When an easel leans right back, the sliding upper bar of each brace must land on something solid fixed to the lower bar. That is this part's whole job.

- It sits on the back of a wooden bar 30 mm wide, which has two 2.1 mm pilot holes, 13 mm deep and 18 mm apart along its centreline.
- The upper bar, 30 mm wide and 16 mm thick, slides down the same face. It must be stopped 11 mm above the upper hole.
- The steady load is 190 N at most. Allow 500 N for an easel that is let go.
- It is out of sight, and 6,000 are needed each year.

A screw head alone would dent the end of the upper bar, so I use a beech block that meets it with a flat end. The block is 16 mm wide, 12 mm thick and 40 mm long, which covers most of the bar's 16 mm thickness. At 500 N the end sees about 500 / (16 × 12) = 2.6 MPa.

Glue takes the shear: the rounded edges leave a flat 14 × 40 mm, less the two screw holes, and 500 N over that is 0.9 MPa. Two countersunk 3 mm screws, 18 mm apart, hold the block while the glue sets and stay as a second path. The landing end is 20 mm from the block's middle and so 11 mm above the upper screw.

It is cut from planed strip with its long edges rounded by 1 mm, and drilled in a jig.

CAD program (CadQuery, mm):

```python
"""Brace stop. A block behind the lower bar, on which the end of the upper bar lands."""

import cadquery as cq

SMALL_HOLE = 3.4
SMALL_HEAD = 6
STRIP_EASE = 1
BRACE_STOP_L, BRACE_STOP_W, BRACE_STOP_T, BRACE_STOP_PITCH = 40, 16, 12, 18


def pair(pitch):
    return (-pitch / 2, pitch / 2)


result = (
    cq.Workplane("XY")
    .box(BRACE_STOP_W, BRACE_STOP_T, BRACE_STOP_L, centered=(True, False, True))
    .edges("|Z")
    .fillet(STRIP_EASE)
    .faces(">Y")
    .workplane()
    .pushPoints([(0, z) for z in pair(BRACE_STOP_PITCH)])
    .cskHole(SMALL_HOLE, SMALL_HEAD, 90)
)
```
